Sixteen 80 mm pivot pins on a forging vehicle must neither turn nor walk out of their seats, and a fitter must be able to free each one with a spanner. This part locks a pin.

Datum: the pin's axis, at the seat's outer face.
- The pin, 79.75 mm in diameter, has a flat-bottomed slot across one side. The slot's floor is 29 mm from the axis. It is 12.4 mm wide and starts 0.2 mm inside the seat's face.
- The seat has two M12 threads, 53 mm from the axis on the slot's side and 32 mm to each side of centre.
- The screws are M12 × 35.
- Under load, friction in the seats holds the pin. When it is slack, shaking pushes it endways with up to 1 kN.
- Hot scale, grease and paint.
- 96 a year.

A flat plate that dips into the slot locks both motions at once: its edge lies along the slot's floor and stops turning, and its faces stop the pin from walking.

It is 12 mm thick, which leaves 0.4 mm of play in the slot. Its straight edge sits 29.4 mm from the pin's axis, so paint or a rough edge doesn't keep it from dropping in. It reaches about 10.5 mm into the pin, plenty for 1 kN.

The plate is 104 × 44 mm. That leaves 20 mm beyond each screw's axis at the ends. The outer corners are rounded to 16 mm for hands, and those at the pin to 3 mm.

S355 plate, laser-cut with its two 13.5 mm holes and deburred, needs no machining, but the sheet must be measured first. Rolled 12 mm plate may be up to 0.9 mm over, and then doesn't enter the 12.4 mm slot. Cut the keepers from a sheet of 12.1 mm at most: with 0.1 mm of paint on each face they are 12.3 mm, and still drop in. With the two screws out, it lifts straight off.

The part in CadQuery (millimetres):

```python
"""Link keeper."""

import cadquery as cq

CLEAR = {6: 6.6, 8: 9, 10: 11, 12: 13.5, 16: 17.5, 20: 22, 24: 25}  # ISO 273
MAIN_PIN = 100
LINK_PIN = 80
KEEPER_T, KEEPER_W, KEEPER_ROW, KEEPER_END = 12, 44, 24, 20  # axle holders after DIN 15058
KEEPER_BITE = {MAIN_PIN: 14, LINK_PIN: 11}
KEEPER_SPAN = {MAIN_PIN: 72, LINK_PIN: 64}
KEEPER_PLAY = 0.4
SIDES = (-1, 1)


def keeper_screws(pin, centre=(0, 0)):
    return [(centre[0] + side * KEEPER_SPAN[pin] / 2, centre[1] + pin / 2 - KEEPER_BITE[pin] + KEEPER_ROW) for side in SIDES]


pin = LINK_PIN

edge, half = pin / 2 - KEEPER_BITE[pin] + KEEPER_PLAY, KEEPER_SPAN[pin] / 2 + KEEPER_END
plate = (
    cq.Workplane("XY")
    .center(0, edge + KEEPER_W / 2)
    .rect(2 * half, KEEPER_W)
    .extrude(KEEPER_T)
    .edges("|Z").edges("<Y").fillet(3)
    .edges("|Z").edges(">Y").fillet(16)
    .faces(">Z").workplane(origin=(0, 0, 0))
    .pushPoints(keeper_screws(pin))
    .hole(CLEAR[12])
)

result = plate
```
